- One of two sliding jaws in an electric gripper; a pinion between them moves both. 2,000 a year.
- Datum: the pinion's axis, and the channel's floor as z = 0. The jaw slides along x.
- Pinion: module 0.8 mm, 16 teeth, 20°, z = 0.3 to 6.7.
- Channel: 49 long, y = 5.55 to 17.5, 7 high, corners R2.8, anodised and greased. Between it and the pinion stands a rib, open at the pinion.
- Cover: 3 thick, with a slot of 23 × 6.1 centred at x = 0, y = 11.75. Its ends stop the 10 mm stroke.
- A wiper presses on the jaw's top, up to 12.1 mm from the slot's centre in x and down to y = 8.1. The top must be plain there at every stroke.
- The finger sits at z = 10.4, on two M2.5 screws 7 mm apart in x.
- Load: up to 140 N at the finger's pad, 34 mm above the rack's middle.

The 140 N act 34 mm above the rack and tilt the jaw with 4.8 Nm. A long bar, close in its channel, has to take that. It is 37 mm long, 6.96 high and 11.85 wide, with 0.02 mm of play above and below and 0.05 at each side. The ends then carry about 4,800 / 25 = 190 N. At 37 mm the top also stays under the wiper, and the 10 mm stroke fits the channel.

I mill it from 42CrMo4 bar bought at 32 HRC, cut the rack and grind the height. No hardening follows that could bend it.

The rack has seven gaps in the middle of one side. Its tips stand back 0.2 mm, so plain lands at both ends run on the rib and side loads stay off the teeth. At the rack's +x end the relief runs on to x = 10.5. When the jaw is shut, the pinion tooth next to the last gap reaches y = 5.61 there. A plain land would lie at 5.6, or at 5.55 with the side play taken up, and the tooth could strike it by 0.06 mm. The relieved face lies at 5.8, or at 5.75 with the play taken up, which leaves the tooth 0.14 mm.

A lug of 13 × 5.5 mm rises through the slot, with 0.3 mm of play at each side. It takes the two finger screws, and its ends stop the stroke.

CAD program (CadQuery, mm):

```python
"""Jaw. Guided on four sides: the plain lands at both ends of its rack run on the rib, and the teeth's tips stand back from it. The channel's floor lies at z = 88 here."""

import math
import cadquery as cq

PITCH = {2: 0.4, 2.5: 0.45, 3: 0.5, 4: 0.7, 5: 0.8, 6: 1, 8: 1.25}
GUIDE_END = 95
COVER_T = 3
FINGER_GAP = 11
CHANNEL_W = 35
CHANNEL_Z = 88
MODULE, TEETH, TIP_RELIEF, JAW_LEN, JAW_R, JAW_OPEN, LUG, LUG_Y, FINGER_SCREWS = 0.8, 16, 0.2, 37, 2, 4.5, (13, 5.5), 11.75, 7
JAW_X = (FINGER_GAP / 2 - JAW_OPEN) / 2
SLIDE, SIDE_PLAY = 0.02, 0.05  # play of a jaw in its anodised channel: over and under its ground height, and at each milled side
FINGER_Z = GUIDE_END + COVER_T + 0.4

PITCH_R = MODULE * TEETH / 2
TOOTH_PITCH = MODULE * math.pi
PRESSURE = math.radians(20)
RACK_GAPS = range(-3, 4)
RELIEF_END = 10.5  # the tips' relief runs on to this x, clear of the pinion tooth after the last gap when the jaw is shut
RIB_Y = PITCH_R - MODULE - SIDE_PLAY
JAW_Y, WAY_W = (CHANNEL_W / 2 + RIB_Y) / 2, CHANNEL_W / 2 - RIB_Y

low, half, slope = CHANNEL_Z + SLIDE, TOOTH_PITCH / 4, math.tan(PRESSURE)
mouth, root = half + MODULE * slope, half - 1.25 * MODULE * slope
height = GUIDE_END - SLIDE - low

jaw = (
    cq.Workplane("XY", origin=(JAW_X, JAW_Y, low))
    .rect(JAW_LEN, WAY_W - 2 * SIDE_PLAY)
    .extrude(height)
    .edges("|Z")
    .fillet(JAW_R)
)

# rack: relief of the tips, then the gaps
relief_start = RACK_GAPS[0] * TOOTH_PITCH
relief = cq.Workplane("XY", origin=(relief_start, PITCH_R - MODULE, low)).box(
    RELIEF_END - relief_start, 2 * TIP_RELIEF, height, centered=(False, True, False)
)
jaw = jaw.cut(relief)

gap = (
    cq.Workplane("XY", origin=(0, PITCH_R, low))
    .polyline([(-mouth, -MODULE), (mouth, -MODULE), (root, 1.25 * MODULE), (-root, 1.25 * MODULE)])
    .close()
    .extrude(height)
)
for k in RACK_GAPS:
    jaw = jaw.cut(gap.translate((k * TOOTH_PITCH, 0, 0)))

lug = cq.Workplane("XY", origin=(JAW_X, LUG_Y, low)).slot2D(*LUG).extrude(FINGER_Z - low)
jaw = jaw.union(lug)

# finger screws
d, depth = 2.5, 5  # of the thread
drill = round(d - PITCH[d], 2)
drilled = depth + 2 * PITCH[d]  # depth of the drill's full diameter
result = (
    jaw.faces(">Z")
    .workplane(origin=(JAW_X, LUG_Y, FINGER_Z))
    .pushPoints([(-FINGER_SCREWS / 2, 0), (FINGER_SCREWS / 2, 0)])
    .cboreHole(drill, d, depth, drilled)
)
```
